An earpiece of a headphone rocks between two of these, one at each side on a common axis. Distances are from the earpiece's centre along that axis.

The outer holder is an aluminium ring of half-round wire, its flat inside at 24 mm and its crown at 26 mm, with a 1.4 mm hole right through. The part must stay fast in it for good. The earpiece's phenolic wall begins at 22.3 mm and has a blind 1.7 mm hole, full width down to 19.8 mm. There the part must turn freely and keep the earpiece centred within a few tenths.

A tug on the cord can put 25 N across each one. Outside, it lies next to hair and fingers. We use 80,000 a year.

At this quantity a cold-headed pin is the obvious form: one blow for the head, no undercut. The shank is 1.5 mm, 0.1 mm over the ring's hole, for a tight press fit. In the earpiece's 1.7 mm hole the same shank turns with 0.2 mm of play.

Under the head it is 6 mm long. Seated on the crown at 26 mm, it ends at 20 mm, 0.2 mm short of the hole's full-width bottom, and can enter the drill's point a little, so the two pins centre the earpiece within about 0.4 mm. A 0.2 mm chamfer leads it in.

The 25 N acts about 2.8 mm inside the ring: 70 N·mm on 0.33 mm³, or some 210 MPa. That would bend soft brass, so I use 23MnB4 steel, hardened, tempered and nickel-plated. The head is only 2.2 mm wide and 0.6 mm high, rounded by 0.4 mm so that it doesn't catch hair.

The model, in OpenSCAD:

```openscad
// Tilt pin. z = 0 is the head's underside, 26 mm from the earpiece's centre; the shank runs toward that centre, along -Z.

$fn = 96;

PIN_D = 1.5;
PIN_HEAD_D = 2.2;
PIN_HEAD_H = 0.6;
PIN_HEAD_R = 0.4;
PIN_L = 6;
PIN_POINT = 0.2;

module pin_profile() {
    head_arc = [
        for (a = [0 : 5 : 90])
            [PIN_HEAD_D / 2 - PIN_HEAD_R + PIN_HEAD_R * cos(a),
             PIN_HEAD_H - PIN_HEAD_R + PIN_HEAD_R * sin(a)]
    ];
    shank = [
        [0, -PIN_L],
        [PIN_D / 2 - PIN_POINT, -PIN_L],
        [PIN_D / 2, -PIN_L + PIN_POINT],
        [PIN_D / 2, 0]
    ];

    polygon(concat(shank, [[PIN_HEAD_D / 2, 0]], head_arc, [[0, PIN_HEAD_H]]));
}

rotate_extrude() pin_profile();
```
